The central member of a drone's spray boom spans the landing gear and carries a folding end at each side. From its middle, joints that grip an 18 mm diameter sit at ±197 mm, each with 3.1 mm pegs entering from above and below. Nozzle clamps for the same diameter sit at ±320 mm. The fold fittings butt against its ends at ±558 mm, with 15.7 mm spigots bonded inside and 3.2 mm rivets from front and rear at ±526.7 mm. Someone may knock the boom's outer end, 954 mm out, with 50 N. It hangs in spray all day. 100 a year.

The knock decides the material. It bends the member most at the landing-gear joint: 50 N x 757 mm = 37.9 N m. The spigots call for a 16 mm bore, so the tube is 18 x 1 mm.

The locating pegs need 3.3 mm holes through top and bottom, just where vertical bending is worst. They cut the section modulus from 215 to 162 mm³, and the stress becomes 234 MPa. 6061-T6 yields at about 275 MPa, too near for a part that people walk into. 7075-T6 yields at about 500 MPa at the same weight.

The tube is sawn to 1,116 mm, drilled in a jig and anodised. The rivet holes, also 3.3 mm, lie 31.4 mm from each end and run fore and aft, at right angles to the peg holes. The nozzle clamps need no holes, so they can slide along the tube for adjustment.

The part in CadQuery (millimetres):

```python
"""Boom middle. The tube runs along x from its left end at x = 0, so its middle lies at x = 558; y runs fore and aft, z is up."""

import math
import cadquery as cq

RIVET_HOLE = 3.3
RIVET_HEAD = 6.7
TUBE_D = 18
TUBE_WALL = 1
SKID_X = 245
FOAM_D = 34
SKID_Z = FOAM_D / 2
SPLAY = 17.5
PEG_HOLE = 3.3
BOOM_Z = 170
FOLD_X = 575
FORK_HEAD = 17
LOCK_SLEEVE_L = 34
LOCK_SLEEVE_TRAVEL = 28
TONGUE_RIVET_AT = LOCK_SLEEVE_L / 2 + RIVET_HEAD / 2
FORK_RIVET_AT = TONGUE_RIVET_AT + LOCK_SLEEVE_TRAVEL
SIDES = (-1, 1)


def leg_x(z):
    """How far the legs stand from the middle at a height."""
    return SKID_X - (z - SKID_Z) * math.tan(math.radians(SPLAY))


BOOM_MIDDLE_L = 2 * (FOLD_X - FORK_HEAD)
BOOM_MIDDLE_HOLES = [FORK_RIVET_AT - FORK_HEAD, BOOM_MIDDLE_L - FORK_RIVET_AT + FORK_HEAD]
BOOM_PEGS = [BOOM_MIDDLE_L / 2 + side * leg_x(BOOM_Z) for side in SIDES]
d = TUBE_D
wall = TUBE_WALL
length = BOOM_MIDDLE_L
cross_holes = BOOM_MIDDLE_HOLES
hole_d = RIVET_HOLE
peg_holes = BOOM_PEGS

piece = cq.Workplane("YZ").circle(d / 2).circle(d / 2 - wall).extrude(length)
piece = piece.cut(
    cq.Workplane("XZ")
    .pushPoints([(x, 0) for x in cross_holes])
    .circle(hole_d / 2)
    .extrude(d, both=True)
)
piece = piece.cut(
    cq.Workplane("XY")
    .pushPoints([(x, 0) for x in peg_holes])
    .circle(PEG_HOLE / 2)
    .extrude(d, both=True)
)

result = piece
```
